Where the lead leaves our small servo, it needs a bushing that keeps dust out, stops the wires chafing and takes the sharp bend out of them.

The lead is flat: three cores side by side, 3.3 × 1.1 mm in all. Taking the lead's axis and the outer face of the case wall as datum, the opening is 5 wide and 2.8 high, centred on that axis. The wall is 1.2 mm thick in the upper half of the opening and 0.9 mm in the lower half. Its opening is split between two case parts, so the bushing can be laid in with the lead already through it before the second part closes. Behind the wall the circuit board begins 4 mm from the inner face. Outside, stay within 7 mm of the wall.

The lead gets tugged and flexed by hand and shaken in use. Quantity: 20,000 a year.

A soft TPE moulding can seal, grip and flex in one piece.

The neck is as long as the wall's thicker half, 1.2 mm, but 0.4 mm larger than the opening each way: 5.4 × 3.2. When the case closes, that squeeze fills the opening and presses the neck onto the lead.

A flange of 7.2 × 4 mm outside and a collar of 6.2 × 4 mm inside keep it in place when the lead is pulled or pushed. The collar is 0.9 mm thick and stays well clear of the board.

Outside, a boot 4.3 mm long tapers from 5.6 × 3.2 to 4.3 × 2.1 mm. Its wall round the lead thins from about 1.1 to 0.5 mm, so it gets softer toward the tip and spreads the bend.

The slot is the lead's own size, formed by a slide in the mould. The gate is on the collar, where it can't be seen.

The part in CadQuery (millimetres):

```python
"""Grommet."""

import cadquery as cq

BAND_WALL = 1.2
WIRE_D = 1.1
FLANGE_W, FLANGE_H, FLANGE_T = 7.2, 4, 1.3
BOOT_L, BOOT_ROOT, BOOT_TIP = 4.3, (5.6, 3.2), (4.3, 2.1)
NOTCH_W, NOTCH_H, GROMMET_SQUEEZE = 5, 2.8, 0.4  # the squeeze closes the notch and grips the lead
COLLAR_W, COLLAR_H, COLLAR_T = 6.2, 4, 0.9


def rounded_rect(width, height, radius):
    return cq.Sketch().rect(width, height).vertices().fillet(radius)


def make_grommet():
    """Along x, with the case's end face at x = 0; the neck is drawn at its free size."""
    flange = (
        cq.Workplane("YZ")
        .placeSketch(rounded_rect(FLANGE_W, FLANGE_H, 0.6))
        .extrude(-FLANGE_T)
        .faces("<X")
        .edges()
        .fillet(0.35)
    )
    boot = (
        cq.Workplane("YZ", origin=(-FLANGE_T - BOOT_L, 0, 0))
        .placeSketch(
            rounded_rect(*BOOT_TIP, 0.25),
            rounded_rect(*BOOT_ROOT, 0.25).moved(cq.Location(cq.Vector(0, 0, BOOT_L))),
        )
        .loft()
    )
    neck = (
        cq.Workplane("YZ")
        .placeSketch(rounded_rect(NOTCH_W + GROMMET_SQUEEZE, NOTCH_H + GROMMET_SQUEEZE, 0.15))
        .extrude(BAND_WALL)
    )
    collar = (
        cq.Workplane("YZ", origin=(BAND_WALL, 0, 0))
        .placeSketch(rounded_rect(COLLAR_W, COLLAR_H, 0.5))
        .extrude(COLLAR_T)
    )
    wires = cq.Workplane("YZ").slot2D(3 * WIRE_D, WIRE_D).extrude(2 * BOOT_L, both=True)
    return flange.union(boot).union(neck).union(collar).cut(wires)


result = make_grommet()
```
